An intermediate gear for a small toy gearbox, turning at about 600 rpm in grease. It takes the drive from a 10-tooth pinion 7.6 mm away and passes it to a 34-tooth gear 9.2 mm away. All teeth are module 0.4, 20°; pinions are shifted out by 0.3 and large gears in by 0.3.

Let s run along the axis from the gearbox's middle plane. The 10-tooth pinion spans s 5.0 to 8.8. The 34-tooth gear spans s 5.7 to 7.0 and floats 0.15 mm either way. Your gear runs on a fixed 2 mm steel pin, between the pin's 2.6 mm head at s 5.15 and a 4.4 mm boss at s 8.95. The housing leaves a radius of 8.2 mm.

An overload clutch upstream limits the torque on this gear to 5.2 N mm. Yearly need: 100,000.

The centre distances fix the teeth: 28 to mesh with the 10, and 12 to drive the 34. Both rings are one acetal moulding, which runs on the steel pin without a bush; the bore is 2.08 mm.

The 28-tooth ring lies from s 7.4 to 8.8. That keeps it 0.4 mm beyond the 34-tooth gear, more than the two can float together. The 12-tooth ring runs from s 5.3 to 7.4, so the 34-tooth gear stays on its full width wherever either floats. The gear has 0.15 mm of play at each end.

The small ring is the loaded one: 5.2 / 2.4 = 2.2 N on 1.3 mm of tooth, about 14 MPa with a form factor of 0.3. Acetal carries that easily.

Both rings and the bore are cut in the same mould half, so they run true to each other. Three pin gates feed the web evenly and keep it round.

The model, in build123d:

```python
"""Second gear."""

from math import acos, cos, degrees, pi, radians, sin, tan
from build123d import *

DRAFT = 1
PLAY, RUN = 0.1, 0.08  # on the diameter of a pilot, and of a greased running bore
LEAD_IN = 0.3
MODULE, PRESSURE, SHIFT, BACKLASH = 0.4, 20, 0.3, 0.05
SECOND_TEETH = 28
SECOND_PINION = 12
OUTER_LAYER = (7.4, 8.8)
SECOND_END = 5.3
PIN_D = 2
PIN_HEAD_D = 2.6
UP = (Align.CENTER, Align.CENTER, Align.MIN)


def polar(radius, angle, centre=(0, 0)):
    return centre[0] + radius * cos(radians(angle)), centre[1] + radius * sin(radians(angle))


def pitch_r(teeth):
    return MODULE * teeth / 2


def level(z):
    return Plane.XY.offset(z)


def boss(places, d, start, end, mode=Mode.ADD, draft=DRAFT):
    """Round bosses or cored holes along z, d across at start and drafted toward end."""
    far = d / 2 - abs(end - start) * tan(radians(draft))
    with Locations(*[Location((x, y, start), (0 if end > start else 180, 0, 0)) for x, y in places]):
        if draft:
            Cone(d / 2, far, abs(end - start), align=UP, mode=mode)
        else:
            Cylinder(d / 2, abs(end - start), align=UP, mode=mode)


def seat(places, d, mouth, floor, lead=LEAD_IN):
    """Straight holes along z, with a lead-in at the mouth."""
    boss(places, d, mouth, floor, Mode.SUBTRACT, draft=0)
    boss(places, d + 2 * lead, mouth, mouth + (lead if floor > mouth else -lead), Mode.SUBTRACT, draft=45)


def involute(angle):
    return tan(angle) - angle


def half_tooth(teeth, shift, radius):
    """Half the angle that an involute tooth takes at this radius, in radians."""
    base = pitch_r(teeth) * cos(radians(PRESSURE))
    thick = MODULE * (pi / 2 + 2 * shift * tan(radians(PRESSURE))) - BACKLASH
    return thick / (2 * pitch_r(teeth)) + involute(radians(PRESSURE)) - involute(acos(min(base / radius, 1)))


def spur(teeth, start, end):
    """Involute spur teeth along z, one of them on +x. Pinions are shifted out and topped, wheels shifted in."""
    shift, addendum = (SHIFT, 0.9) if teeth < 17 else (-SHIFT, 1)
    tip, root = pitch_r(teeth) + MODULE * (shift + addendum), pitch_r(teeth) + MODULE * (shift - 1.25)
    radii = root, pitch_r(teeth), tip
    rise, fall = ([polar(r, side * degrees(half_tooth(teeth, shift, r))) for r in radii] for side in (-1, 1))
    with BuildSketch() as tooth:
        with BuildLine():
            ThreePointArc(*rise)
            ThreePointArc(*fall)
            Line(rise[2], fall[2])
            Polyline(fall[0], (root - MODULE, 0), rise[0])
        make_face()
    with BuildSketch(level(start)) as outline:
        Circle(root + 0.01)
        with PolarLocations(0, teeth):
            add(tooth.sketch)
    extrude(outline.sketch, end - start, dir=(0, 0, 1))


CENTRE = [(0, 0)]
teeth = SECOND_TEETH
layer = OUTER_LAYER
pinion_teeth = SECOND_PINION
end = SECOND_END
sunk = 0

with BuildPart() as gear:
    spur(teeth, *layer)
    spur(pinion_teeth, end, layer[0])
    seat(CENTRE, PIN_D + RUN, end + sunk, layer[1], lead=PLAY)
    if sunk:
        boss(CENTRE, PIN_HEAD_D + 2 * PLAY, end, end + sunk, Mode.SUBTRACT, draft=0)

result = gear.part
```
